Rain that gets under a robot's rear tower cover must not reach the electronics below, so a seal is needed between the plastic deck and the metal table under it. Measured from the table's centre, the table is 160 mm long (x) and flat to 176 mm each side (y), but it is cut away beyond y = 135 mm where x is within 54 mm; the deck lies 1 mm above it and has a central opening of 126 x 178 mm with 2 mm corners, in which a packer under the tower stands. Four M5 screws cross the joint at x = -71.5 and 62.5 mm, y = ±158 mm; the deck is thin and must not be bowed, and 200 seals are needed a year.

The gap is only 1 mm and the deck is soft, so the seal has to close under light pressure. Closed-cell foam, 1.5 mm thick, is squeezed by a third and takes up no water. Solid rubber would push much harder on the deck for the same squeeze.

The sheet is die-cut in one piece, 160 x 344 mm with 4 mm corners, so there is no joint for water to find. Its opening matches the deck's. That leaves a band 17 mm wide at the narrow sides and 83 mm at the others, of which the inner 46 mm always lies on the table.

The four screws pass through 10 mm holes in the same sheet. Each hole takes a plain M5 washer, 10 mm across and 1 mm thick, which is laid in before the deck goes on, and the foam closes round it. The nearest hole keeps 3.5 mm of foam to the edge.

The washers hold the gap. With 5.5 mm holes and foam alone, nothing stops these screws: tightened fully, they flatten the foam and pull the deck down by most of the 1 mm gap. As the deck is plastic, the screws are tightened to only 1 N m, which presses each washer on it with about 1 kN, or 18 MPa; an M5 screw's full torque, some 4 N m, gives four times that and sinks the washers into the deck. Thread sealant on the screws stops water that runs down them.

The model, in CadQuery:

```python
"""Tower gasket.

Drawn where it lies in the robot: the table's centre is at x = 217, y = 0, and its top at z = 545.
The foam has its free thickness, so it reaches 0.25 into both the table and the deck.
"""

import cadquery as cq

WASHER = {5: (5.3, 10, 1), 8: (8.4, 16, 1.6)}  # ISO 7089: bore, outside, thickness
DECK_FOAM = 1.5
DECK_GAP = 1
CHASSIS_Y = 180
BRIDGE_X = (-182, 217)
BRIDGE_W = 160
DECK_Z = 550
SHELL_T = 4
TABLE_Z = DECK_Z - SHELL_T - DECK_GAP
COVER_T = 3
TOWER_ACROSS = [(182, 538), (182, 567), (150, 597), (122, 610), (105, 645), (105, 796), (124, 824), (105, 852), (105, 1000)]
POST_PACKER = (155, 279, 88)
CLEAT = (150, 30, 10)
SKIRT_SCREW_X = (160, 265)

CLEAT_Y = TOWER_ACROSS[0][0] - COVER_T - CLEAT[1] / 2
CLEAT_X = sum(SKIRT_SCREW_X) / 2

FOAM_Z = TABLE_Z - (DECK_FOAM - DECK_GAP) / 2


def deck_opening():
    """Where the tower post stands through the deck."""
    x0, x1, y = POST_PACKER
    return (
        cq.Workplane("XY", origin=((x0 + x1) / 2, 0, FOAM_Z))
        .rect(x1 - x0 + 2, 2 * (y + 1))
        .extrude(DECK_FOAM)
        .edges("|Z")
        .fillet(2)
    )


half_width = CHASSIS_Y - 8

# each takes a washer, which holds the gap
screws = (
    cq.Workplane("XY", origin=(CLEAT_X, 0, DECK_Z + CLEAT[2]))
    .rarray(2 * 67, 2 * (CLEAT_Y - 6), 2, 2)
    .circle(WASHER[5][1] / 2)
    .extrude(-20)
)

gasket = (
    cq.Workplane("XY", origin=(BRIDGE_X[1], 0, FOAM_Z))
    .rect(BRIDGE_W, 2 * half_width)
    .extrude(DECK_FOAM)
    .edges("|Z")
    .fillet(4)
    .cut(deck_opening())
    .cut(screws)
)

result = gasket
```
